Design the upper seat of a suspension spring; 400 a year.

The coil spring stands round a 12 mm steel post. Take the post's flat top as datum. The spring is 26 mm outside and 21 mm inside, and its upper end must lie level with the datum. The post's end is tapped M6, 13 mm deep. A rubber sleeve round the post, 19 mm outside and 11.6 mm inside, ends 3 mm below the datum and needs something to push against: it is the arm's upper stop.

The spring alone pushes up with 67 N at rest and about 100 N at full travel. With a hard knock through the sleeve, count on 300 N in all. The place is wet at times, and the spring must stay centred, clear of the post.

Three things push on or locate this cap: spring, sleeve and post. One turned piece of 6061 aluminium serves them all and needs no coating there.

The flange is 29 mm across, 1.5 mm beyond the spring all round, and 4 mm thick. Below it a 20 mm spigot enters the spring with 0.5 mm to spare on each side, which keeps the coils off the post. The spigot is 3 mm long, so its end meets the rubber sleeve and backs it. It is bored 12.1 mm to sit over the post, with a flared mouth, so the post centres the cap and the screw only holds it down.

The M6 screw passes a 6.6 mm hole. Under its 10 mm head, 300 N shears a ring of 3.14 x 10 x 4 = 126 mm2 with 2.4 MPa, so strength doesn't set the thickness. Tumbling takes off the burrs.

CAD program (CadQuery, mm):

```python
"""Spring cap."""

import cadquery as cq

POST_D = 12
CLEAR = {3: 3.4, 4: 4.5, 5: 5.5, 6: 6.6, 8: 9}


def spun(profile):
    """Revolves a closed list of (diameter, z) about z."""
    return (
        cq.Workplane("XZ")
        .polyline([(d / 2, z) for d, z in profile])
        .close()
        .revolve(360, (0, 0, 0), (0, 1, 0))
    )


SPRING_CAP = [(19, -3), (20, -2.5), (20, 0), (29, 0), (29, 3.5), (28, 4)]
SPRING_CAP_BORE = [(CLEAR[6], 4), (CLEAR[6], 0), (POST_D + 0.1, 0), (POST_D + 0.1, -2.6), (POST_D + 0.9, -3)]

cap = spun(SPRING_CAP + SPRING_CAP_BORE)

result = cap
```
